- One a robot, 200 a year.
- It holds a satellite antenna out behind a post on a cleaning robot, so that two antennas stand far apart and give a heading.
- Datum: the post's axis, at its top face. The face measures 25.4 along the robot and 38.1 across.
- Two M5 screws pass down into the post at ±12 across.
- The antenna's axis lies 116 mm to the rear. Antenna: 150 mm across, 0.38 kg, held from below by a 5/8-11 bolt with a head 24 across flats.
- Bumps of 10 g; sun, rain and wash water.

A flat strip would do for strength but would nod with every bump. I fold it into a channel 52 mm wide and 15 deep, from 3.04 mm 5052 sheet. The flanges raise the second moment of area from 122 to about 3,700 mm⁴. At 10 g the antenna bends the arm at the post with 37 N x 116 mm = 4.3 N m, which is 13 MPa.

The width follows from the post: inside the bends, 39.8 mm stays flat, so the 38.1 mm post seats fully between the flanges. There is also room for a spanner socket on the bolt.

The arm runs 13 mm past the post's axis, which covers its top, and 18 mm past the antenna's axis, which covers the bolt's head. It is laser-cut, bent, tumbled and powder-coated.

CAD program (CadQuery, mm):

```python
"""Rear antenna arm.

x points to the rear from the post's axis. z = 0 is the arm's upper face, so the post's top face lies at z = -THICK.
"""

import cadquery as cq

WALL = 2.28
THICK = 3.04
CLEAR = {3: 3.4, 4: 4.5, 5: 5.5, 6: 6.6, 8: 9}
WALL_X = 324
FOOT_REACH = 28
FOOT_X = {"front": -WALL_X - WALL, "rear": WALL_X}
POST_X, ANTENNA_X = {end: x - FOOT_REACH for end, x in FOOT_X.items()}, {"front": -490, "rear": 412}
POST_SCREW_Y = 12
MAST_W = 52
MAST_H = 15
MAST_TIP = 18
MAST_TAIL = 13
ANTENNA_THREAD = 15.875


def rounded(width, height, length, r):
    """A bar along x that stands on the channel's open side, with its upper edges rounded."""
    return (
        cq.Workplane("XY", origin=(-MAST_TAIL, 0, -MAST_H))
        .box(length, width, height, centered=(False, True, False))
        .edges("|X and >Z")
        .fillet(r)
    )


end = "rear"

reach = abs(ANTENNA_X[end] - POST_X[end])
length = MAST_TAIL + reach + MAST_TIP

# The sheet is bent with the inside radius THICK.
channel = rounded(MAST_W, MAST_H, length, 2 * THICK).cut(
    rounded(MAST_W - 2 * THICK, MAST_H - THICK, length, THICK)
)

arm = (
    channel.faces(">Z")
    .workplane(origin=(0, 0, 0))
    .pushPoints([(0, -POST_SCREW_Y), (0, POST_SCREW_Y)])
    .hole(CLEAR[5])
    .faces(">Z")
    .workplane(origin=(0, 0, 0))
    .pushPoints([(reach, 0)])
    .hole(ANTENNA_THREAD + 2 * 0.3)
)

result = arm
```
